It has to pump 75 l/min equally well in both directions at 2,500 rpm, with 0.09 N m on the shaft and 0.17 N m at the peak, in the jet pump of a pool robot. Measured up from the casing's floor, water enters through a 33.4 mm eye at the bottom of a round chamber 68 mm wide and 20 mm high; the 5 mm shaft has a flat, 1.7 mm off its axis, from height 5 up, and a shoulder at 16.1 on which a nut clamps a 15 mm washer. The water is chlorinated and at most 35 °C, and we need 30,000 a year.

Curved vanes would pump well one way and badly the other, so the six vanes are straight and radial. At 37 mm across the tips run at π x 0.037 x 2,500 / 60 = 4.8 m/s.

A 2 mm disc closes the top, and the vanes hang from it, open toward the eye. They are about 13 mm tall at the tip and stop 0.8 mm above the floor. Near the hub their lower edge slopes up, which leaves the middle of the eye freer for the inflow.

The hub's bore has a flat to match the shaft. At the peak the edge of that flat pushes with 0.17 N m / 1.83 mm = 93 N, spread over 11 mm of length, which is why the PP is glass-filled. The hub rests on the step where the shaft's flat begins and ends 0.1 mm under the washer, so the nut clamps metal and not plastic. All of it moulds in two halves, parted under the disc.

The model, in CadQuery:

```python
"""Impeller, on the shaft's axis; the casing's floor lies at Z = 138, and Z points up."""

import math
import cadquery as cq

THIN = 2
DRAFT = 1
SHAFT_D = 5
SHAFT_FLAT = 1.7
VOLUTE_Z = 138
IMPELLER_D, VANES, HUB_Z, DISC_Z = 37, 6, 143, 152

tip, low = IMPELLER_D / 2, VOLUTE_Z + 0.8
hub_r = (SHAFT_D + 5) / 2
hub_end_r = hub_r - (DISC_Z - HUB_Z) * math.tan(math.radians(DRAFT))
disc_top_r = tip - THIN * math.tan(math.radians(3))

impeller = (
    cq.Workplane("XZ")
    .polyline([
        (0, HUB_Z),
        (hub_end_r, HUB_Z),
        (hub_r, DISC_Z),
        (tip, DISC_Z),
        (disc_top_r, DISC_Z + THIN),
        (0, DISC_Z + THIN),
    ])
    .close()
    .revolve(360, (0, 0, 0), (0, 1, 0))
)

# Radial vanes pump alike in both directions.
root_y = 1.9 / 2
edge_y = root_y - (DISC_Z - low) * math.tan(math.radians(DRAFT))
vane_section = (
    cq.Workplane("YZ")
    .polyline([(-root_y, DISC_Z), (-edge_y, low), (edge_y, low), (root_y, DISC_Z)])
    .close()
    .extrude(30)
)
vane = (
    cq.Workplane("XZ")
    .polyline([(4, DISC_Z), (4, HUB_Z + 2), (tip - 6, low), (tip - 0.5, low), (tip - 0.2, DISC_Z)])
    .close()
    .extrude(1, both=True)
    .intersect(vane_section)
)
for i in range(VANES):
    impeller = impeller.union(vane.rotate((0, 0, 0), (0, 0, 1), i * 360 / VANES))

bore_r, flat_x = SHAFT_D / 2 + 0.2, SHAFT_FLAT + 0.2
flat_y = math.sqrt(bore_r**2 - flat_x**2)
bore = (
    cq.Workplane("XY", origin=(0, 0, HUB_Z))
    .moveTo(flat_x, flat_y)
    .threePointArc((-bore_r, 0), (flat_x, -flat_y))
    .close()
    .extrude(DISC_Z + THIN - HUB_Z, taper=0.55)
)

result = impeller.cut(bore)
```
